Four per aircraft, 1,200 a year, carry a quadcopter's folding arms between plates 16 mm below and 19 above the arm's axis. With x outward from the arm's butting face, the plates have M3 screws at x -20 and -10, y ±12.5, and 3 mm pins at x -15, y ±8.5; the arm's socket, 34 mm wide, folds down 90° on a 5 x 40 mm pivot with flush end screws at x 7, 10 below the axis; and a latch bar, 8 wide and 3 thick, starts 17.3 above it, on M3 screws at x -20 and -9 and a 3 mm pin at x -14.5. Thrust presses the socket on the face, 7 to 16 mm above the axis, and pulls the pivot, each with 1.2 kN; a landing pulls the bar with 600 N; motor leads pass through; and the cover's opening is 45 mm wide.

I mill the base from 7075-T6, with the butting face, pivot bores and pin holes in one block, because their positions set the arm's angle.

Two cheeks, 4.4 mm thick and 14 long, form a fork with 34.2 mm between them, 0.1 of play on each side of the socket. Half of 1.2 kN on the 2.9 mm of each cheek that the pivot fills gives about 41 MPa of bearing pressure. Outside, the bores are countersunk so that screw heads lie flush. The fork is 43 mm wide and clears the cover by 1 mm on each side.

Behind the face stands a 6 mm wall with a 22 mm hole for the leads. The rest is open from behind, which saves weight and leaves a 6 mm flange against each plate for threads and pins. A slot 8.3 mm wide in the top keeps the latch bar in line, and a hole in its floor takes the pin that bears the bar's pull.

CAD program (CadQuery, mm):

```python
"""Hinge base."""

import cadquery as cq

LEAD_IN = 0.5
SPRING_PIN_D = 3
CSK_D = 6.72  # countersink for ISO 10642 M3
FLOOR_Z, DECK_Z = -16, 19  # the faces between the plates, a 35 mm spacer apart
PIVOT = (7, -10)
PIVOT_D = 5
BASE_L, BASE_W, FORK_W = 24, 35, 43
CHEEK_L, CHEEK_TOP, CHEEK_LEAD = 14, 7, 0.8
BASE_WALL, BASE_GAP = 6, (-10, 13)
BASE_SCREW_X, BASE_SCREW_Y, BASE_PIN = (-20, -10), 12.5, (-15, 8.5)  # the pins take the arm's moment into the plates
CABLE_WAY_D, CABLE_WAY_Z = 22, 1
SIDE_PLAY = 0.2
SOCKET_D = 34
BLEND_R = 5.5
CATCH = (8, 24)
LATCH_PIN_D = 4
TAKE_UP = 1.7
SEAT_W, SEAT_T = 8, 3
SEAT_SCREW_X, SEAT_PIN_X = (-20, -9), -14.5  # the pin takes the pull
SEAT_SLOT_W = SEAT_W + 0.3
SEAT_TOP = CATCH[1] - LATCH_PIN_D / 2 - TAKE_UP
SEAT_Z = SEAT_TOP - SEAT_T
FORK_GAP = SOCKET_D + SIDE_PLAY

BASE_HOLES = [(x, side * BASE_SCREW_Y) for x in BASE_SCREW_X for side in (1, -1)]
BASE_PINS = [(BASE_PIN[0], side * BASE_PIN[1]) for side in (1, -1)]


def base_section():
    """The hinge base, seen from the arm's tip."""
    shoulder = CHEEK_TOP + (FORK_W - BASE_W) / 2
    half = [(FORK_W / 2, FLOOR_Z), (FORK_W / 2, CHEEK_TOP), (BASE_W / 2, shoulder), (BASE_W / 2, DECK_Z)]
    return cq.Workplane("YZ").polyline(half + [(-y, z) for y, z in reversed(half)]).close()


base = base_section().extrude(-BASE_L).edges("|X").edges(">>Z[-2]").fillet(BLEND_R)

# cheeks
cheek = (
    cq.Workplane("XY", origin=(0, 0, FLOOR_Z))
    .polyline([
        (0, FORK_GAP / 2),
        (CHEEK_L - CHEEK_LEAD, FORK_GAP / 2),
        (CHEEK_L, FORK_GAP / 2 + CHEEK_LEAD),
        (CHEEK_L, FORK_W / 2),
        (0, FORK_W / 2),
    ])
    .close()
    .extrude(CHEEK_TOP - FLOOR_Z)
)
base = base.union(cheek).union(cheek.mirror("XZ"))

# open from behind, with the cable way through the wall that is left
base = base.cut(
    cq.Workplane("XY")
    .box(BASE_L, FORK_W, BASE_GAP[1] - BASE_GAP[0], centered=(False, True, False))
    .translate((-BASE_WALL - BASE_L, 0, BASE_GAP[0]))
)
base = (
    base.copyWorkplane(cq.Workplane("YZ"))
    .pushPoints([(0, CABLE_WAY_Z)])
    .cskHole(CABLE_WAY_D, CABLE_WAY_D + 2 * LEAD_IN, 90, BASE_WALL)
)

# slot for the latch seat
base = base.cut(
    cq.Workplane("XY")
    .box(BASE_L, SEAT_SLOT_W, SEAT_T, centered=(False, True, False))
    .translate((-BASE_L, 0, SEAT_Z))
)

base = (
    base.copyWorkplane(cq.Workplane("XY", origin=(0, 0, DECK_Z)))
    .pushPoints(BASE_HOLES)
    .hole(3)
    .pushPoints([(x, 0) for x in SEAT_SCREW_X])
    .hole(3, DECK_Z - BASE_GAP[1])
    .pushPoints([(SEAT_PIN_X, 0)])
    .hole(SPRING_PIN_D, DECK_Z - BASE_GAP[1])
    .pushPoints(BASE_PINS)
    .hole(SPRING_PIN_D)
)

base = (
    base.copyWorkplane(cq.Workplane("XZ", origin=(0, -FORK_W / 2, 0)))
    .pushPoints([PIVOT])
    .cskHole(PIVOT_D, CSK_D, 90, FORK_W / 2)
    .copyWorkplane(cq.Workplane("ZX", origin=(0, FORK_W / 2, 0)))
    .pushPoints([PIVOT[::-1]])
    .cskHole(PIVOT_D, CSK_D, 90, FORK_W / 2)
)

result = base
```
